This piece joins the two hips of a 17 kg walking robot to its torso; two are needed a year. Measured from its middle at the height of the hip axes (x sideways, y to the rear, z up), the roll axes run fore and aft at x = ±87, z = 0, and each hip hangs from two upright plates that reach up to z = 88, 7 mm thick in front and 8 mm behind, whose outer faces lie at y = ±76, with five M4 threads each on R82.5, every 11° from 1° to 45° inboard of vertical, and a hole for a 3 mm dowel 8.5 inboard of the axis at z = 85; the rear plates have a second one on R82.5 at 39.5°. Keep outside R70 about each roll axis, outside R80 between the plates, where the hip swings, and above z = 88 over x = 104 to 134 within 22 of the middle, where the swinging leg rises. Two posts stand on top at z = 94, with M4 threads at x = ±118, y = ±28 and ±39, a small inertial sensor sits in the middle on two M3 screws at (16.5, 24.5) and opposite, and a looping 9 mm cable rises from each hip behind it. Clips for two more cables need M5 threads at x = ±120, y = 65. A landing puts up to 760 N on one front plate, or up to 670 N on the rear one, and the rear plates also take 62.5 N m about the roll axis.

The hips load the piece at its front and rear, so the material goes there: two upright beams, 8 mm thick, joined by a thin deck. The beams reach down to z = 50 in the middle and arch round the roll axes at R76.

A landing bends the front beam with at most 760 N × 0.087 m = 66 N m. The rear beam has it harder, as the torque about the roll axis comes on top: 670 N × 0.087 m + 62.5 N m = 121 N m. At its middle window the lower strip is 6 x 8 mm and about 30 mm from the upper one, so it carries 4.0 kN, or 84 MPa. That suits 6061-T6, which yields at about 240 MPa.

For two a year I mill it from one block; a bolted frame would add joints between the hips. The deck is 5 mm thick in the middle and 2.5 mm beside the beams, where the hip plates reach up. Its underside there lies at z = 88.5: at z = 88, just where the plates end, a plate a tenth too high would keep the dowels out. It is opened by windows, the largest for the cable loops. Its sides rise to z = 94 under the posts, whose screw heads are sunk from below. The dowels go in from outside, through holes of 3.1 mm, once the hip is in place.

CAD program (CadQuery, mm):

```python
"""Pelvis. A deck plate with a deep beam at each end, milled from one block."""

import math
import cadquery as cq

ROLL_X = 87  # roll axes from the middle
SIDES = {"left": 1, "right": -1}
DOWEL_SLIP = 3.1
CLEAR = {2: 2.4, 2.5: 2.9, 3: 3.4, 4: 4.5, 5: 5.5}  # ISO 273 medium
ARM_SCREW_R, ARM_SCREW_ANGLES = 82.5, (91, 102, 113, 124, 135)
ARM_DOWEL = (-8.5, 85)
MOUNT_DOWEL_ANGLE = 129.5  # a second dowel, with which the rear hip plate takes the torque
PELVIS_X, PELVIS_Y, PELVIS_WALL = 128, 84, 8
PELVIS_UNDER, PELVIS_TOP, WING_TOP, WING_X, KEEL_Z, ARCH_R = 86, 91, 94, 90, 50, 76
HIP_ROOM = 2.5  # the underside is so much higher round the thicker middle, 0.5 clear of the hip plates
STRUT_FOOT_SCREW_X = 118
STRUT_FOOT_SCREW_Y, LUG_ROOM = (-39, -28, 28, 39), (104, 22)  # the lugs of the knee actuator rise between these screws
LOOP_SCREWS = {"pitch": (124, 88, 12), "knee": (120, 65, 10)}  # x, y and slant of the clip that holds the fixed end of a cable's loop; only the knee's is screwed to this piece
CABLE_WINDOW = [(2, 31), (21, 31), (29, 20), (29, 2), (86, 2), (86, 70), (2, 70)]  # the loop of a pitch cable rises freely through the pelvis
IMU_HOLES = (33, 49)


def polar(r, angle):
    return r * math.cos(math.radians(angle)), r * math.sin(math.radians(angle))


def top(z):
    return cq.Plane((0, 0, z), (1, 0, 0), (0, 0, 1))


def bottom(z):
    """Looks down; its x is x."""
    return cq.Plane((0, 0, z), (1, 0, 0), (0, 0, -1))


def radial(angle, r):
    """Looks outward from the z axis; its coordinates are across and z."""
    return cq.Plane((*polar(r, angle), 0), (*polar(1, angle + 90), 0), (*polar(1, angle), 0))


def both_ways(cells, across=True, along=True):
    """The cells with their mirror images about the two axes."""
    found = {}
    for cell in cells:
        for a in (1, -1)[:1 + across]:
            for b in (1, -1)[:1 + along]:
                image = [(a * u, b * v) for u, v in cell]
                found[frozenset(image)] = image
    return list(found.values())


def inset(cell, by):
    """A convex cell with each side moved inward."""
    turn = math.copysign(1, sum(a[0] * b[1] - a[1] * b[0] for a, b in zip(cell, cell[1:] + cell[:1])))
    normals = [(turn * (a[1] - b[1]) / math.dist(a, b), turn * (b[0] - a[0]) / math.dist(a, b)) for a, b in zip(cell, cell[1:] + cell[:1])]
    return [tuple(p[i] + by * (m[i] + n[i]) / (1 + m[0] * n[0] + m[1] * n[1]) for i in (0, 1)) for p, m, n in zip(cell, normals[-1:] + normals, normals)]


def lattice(plane, cells, bar, radius, depth):
    """The windows between bars that run along the sides of the cells, sunk against the way that their plane looks."""
    windows = cq.Workplane(plane)
    for cell in cells:
        windows = windows.polyline(inset(cell, bar / 2)).close()
    return windows.extrude(-depth).edges(cq.selectors.ParallelDirSelector(plane.zDir)).fillet(radius)


def box_cell(u0, u1, v0, v1):
    return [(u0, v0), (u1, v0), (u1, v1), (u0, v1)]


def holes(plane, points, d, depth):
    return cq.Workplane(plane).pushPoints(points).circle(d / 2).extrude(-depth)


ARM_SCREWS = [polar(ARM_SCREW_R, angle) for angle in ARM_SCREW_ANGLES]
MOUNT_DOWELS = [ARM_DOWEL, polar(ARM_SCREW_R, MOUNT_DOWEL_ANGLE)]
WALL_SCREWS = [(s * (ROLL_X + u), v) for s in (1, -1) for u, v in ARM_SCREWS]
STRUT_FEET = [(s * STRUT_FOOT_SCREW_X, y) for s in (1, -1) for y in STRUT_FOOT_SCREW_Y]
IMU_SCREWS = [(s * IMU_HOLES[0] / 2, s * IMU_HOLES[1] / 2) for s in (1, -1)]
LOOP_THREADS = {axis: [(s * x, y) for s in SIDES.values()] for axis, (x, y, _) in LOOP_SCREWS.items()}
PELVIS_CELLS = [[(0, 36), (34, 36), (60, 66), (0, 66)], [(34, 36), (88, 36), (88, 66), (60, 66)], [(27, -28), (27, 28), (50, 0)], [(29, 36), (54, 0), (88, 0), (88, 36)]]

keel = (ROLL_X - math.sqrt(ARCH_R ** 2 - KEEL_Z ** 2), KEEL_Z)
arch_middle = polar(ARCH_R, 135 - math.degrees(math.asin(KEEL_Z / ARCH_R)) / 2)
pelvis = (
    cq.Workplane("XZ", origin=(0, PELVIS_Y, 0))
    .moveTo(0, KEEL_Z)
    .lineTo(*keel)
    .threePointArc((ROLL_X + arch_middle[0], arch_middle[1]), (ROLL_X, ARCH_R))
    .lineTo(PELVIS_X - 22, ARCH_R)
    .tangentArcPoint((PELVIS_X, PELVIS_UNDER + 2), relative=False)
    .lineTo(PELVIS_X, WING_TOP)
    .lineTo(WING_X, WING_TOP)
    .lineTo(WING_X, PELVIS_TOP)
    .lineTo(0, PELVIS_TOP)
    .close()
    .extrude(2 * PELVIS_Y)
    .mirror("YZ", union=True)
)

between = PELVIS_Y - PELVIS_WALL
pelvis = pelvis.cut(cq.Workplane("XY").box(2 * PELVIS_X, 2 * between, PELVIS_UNDER + HIP_ROOM, centered=(True, True, False)))
# the hip plates reach up beside this thicker middle
pelvis = pelvis.union(cq.Workplane(top(PELVIS_UNDER)).box(2 * PELVIS_X - 6, 2 * (between - 10.5), HIP_ROOM, centered=(True, True, False)))

pelvis = (
    pelvis
    .cut(lattice(top(PELVIS_UNDER + HIP_ROOM), both_ways([box_cell(LUG_ROOM[0], PELVIS_X + 6, -LUG_ROOM[1], LUG_ROOM[1])]), 0, 5.2, HIP_ROOM))
    .cut(lattice(top(WING_TOP), both_ways(PELVIS_CELLS), 4, 3.2, 10))
    .cut(lattice(top(WING_TOP), both_ways([CABLE_WINDOW, box_cell(-11, 11, -24, 24)], along=False), 0, 3.2, 10))
    .cut(lattice(top(PELVIS_UNDER + 5), both_ways([box_cell(94, 111, 2, 30), box_cell(94, 111, 34, 61)]), 0, 3.2, 6))
)

for plane, dowels in ((radial(90, PELVIS_Y), MOUNT_DOWELS), (radial(270, PELVIS_Y), [ARM_DOWEL])):
    pelvis = pelvis.cut(lattice(plane, [[(-37, 76), (-19, 56), (19, 56), (37, 76)]], 0, 2.2, PELVIS_WALL))
    pelvis = pelvis.cut(lattice(plane, both_ways([[(5, 81.5), (62, 81.5), (67, 88.5), (5, 88.5)]], along=False), 0, 2.2, 2))
    for z, length in ((86, 27), (83, 22), (80, 16)):  # three slots in each wing
        pelvis = pelvis.cut(
            cq.Workplane(plane)
            .pushPoints([(s * (94 + length / 2), z) for s in (1, -1)])
            .slot2D(length, 2)
            .extrude(-5)
        )
    pelvis = (
        pelvis
        .cut(holes(plane, WALL_SCREWS, CLEAR[4], PELVIS_WALL))
        .cut(holes(plane, [(s * (ROLL_X + u), v) for s in (1, -1) for u, v in dowels], DOWEL_SLIP, PELVIS_WALL))
        .cut(holes(plane, [(0, ARM_DOWEL[1])], 3, 6))
    )

pelvis = (
    pelvis
    .cut(holes(top(WING_TOP), STRUT_FEET, CLEAR[4], 10))
    .cut(holes(bottom(PELVIS_UNDER), STRUT_FEET, 8, 4))  # the heads are sunk
    .cut(holes(top(PELVIS_TOP), IMU_SCREWS, 3, 10))
    .cut(holes(top(WING_TOP), LOOP_THREADS["knee"], 5, 10))
)

result = pelvis
```
